Under a loader's arm, this plate joins a welded steel drum, 280 mm in diameter, to the cup frame below. Its underside rests on two beams, 50 mm wide and centred 245 mm to each side of the drum's axis. M12 threads beside them lie at x = ±195, y = ±167 and ±223. A manifold on top needs M6 threads at x = ±65, y = 215. The drum's eight M12 screws, on a 112 mm circle, are driven from below through the plate. A valve at x = 0, y = -183 rises to 36 mm above the beams. Its ports point to -x, with a hose as far as x = -70, and to +y, with a 10 mm hose as far as y = -108. The frame and sheet pull down with 6.1 kN, about 150 mm behind the axis. Sixty a year.

The valve comes up right through the plate, so the openings shape this part as much as the load. A 110 x 66 mm cut-out takes the valve and its side hose. A 20 mm wide slot leads from it to y = -108 for the rear hose, which at the top of its travel runs within the plate's thickness.

The plate is 12 mm S235, 540 x 500 mm, laser cut. That width covers both beams to their outer edges. Eight M12 screws share 6.1 kN, about 760 N each, and the load's offset adds up to some 660 N on each of the rear four.

In the middle, a 160 mm hole lets the drum's screws and a socket through: their heads reach 130 mm across. The beam screws' holes are 13.5 mm and are drilled after welding, with the two M6 threads, because the drum's weld pulls the plate.

The model, in build123d:

```python
"""Hub plate."""

from build123d import *

CLEAR = {3: 3.4, 4: 4.5, 5: 5.5, 6: 6.6, 8: 9, 10: 11, 12: 13.5, 16: 17, 20: 20.5}  # clearance holes
BAR = 50
BAR_YS = (-750, -220, 700, 1455)
BEAM_X = 245
BEAM_W = 50
HUB_W, HUB_D, HUB_T, HUB_HOLE = 540, 500, 12, 160
HUB_SLOT_L, HUB_SLOT_W = 75, 20  # behind the middle cup's valve, for its hose at the top of the stem's stroke
LUG_W = 50
LUG_Y = 195
LUG_PITCH = 56
LUG_X = BEAM_X - BEAM_W / 2 - LUG_W / 2
MANIFOLD_Y = 200
MANIFOLD_SCREWS = [(-65, 15), (65, 15)]
SLEEVE_D = 24
STEM_Y = BAR / 2 + SLEEVE_D / 2


def shifted(points, x, y):
    return [(px + x, py + y) for px, py in points]


def lugs(at, half):
    """The two screws of a unit, along y."""
    return shifted([(0, -half), (0, half)], *at)


HUB_SCREWS = [point for x in (-LUG_X, LUG_X) for y in (-LUG_Y, LUG_Y) for point in lugs((x, y), LUG_PITCH / 2)]


def holes(d, points):
    """Round holes in the sketch that is open."""
    with Locations(*points):
        Circle(d / 2, mode=Mode.SUBTRACT)


with BuildPart() as part:
    with BuildSketch():
        RectangleRounded(HUB_W, HUB_D, 15)
        holes(HUB_HOLE, [(0, 0)])
        with Locations((-15, BAR_YS[1] + STEM_Y - 3)):
            RectangleRounded(110, 66, 15, mode=Mode.SUBTRACT)  # the middle cup's valve rises into it
        with Locations((0, BAR_YS[1] + STEM_Y + HUB_SLOT_L / 2)):
            SlotOverall(HUB_SLOT_L, HUB_SLOT_W, rotation=90, mode=Mode.SUBTRACT)
        holes(CLEAR[12], HUB_SCREWS)
        holes(6, shifted(MANIFOLD_SCREWS, 0, MANIFOLD_Y))
    extrude(amount=HUB_T)

result = part.part
```
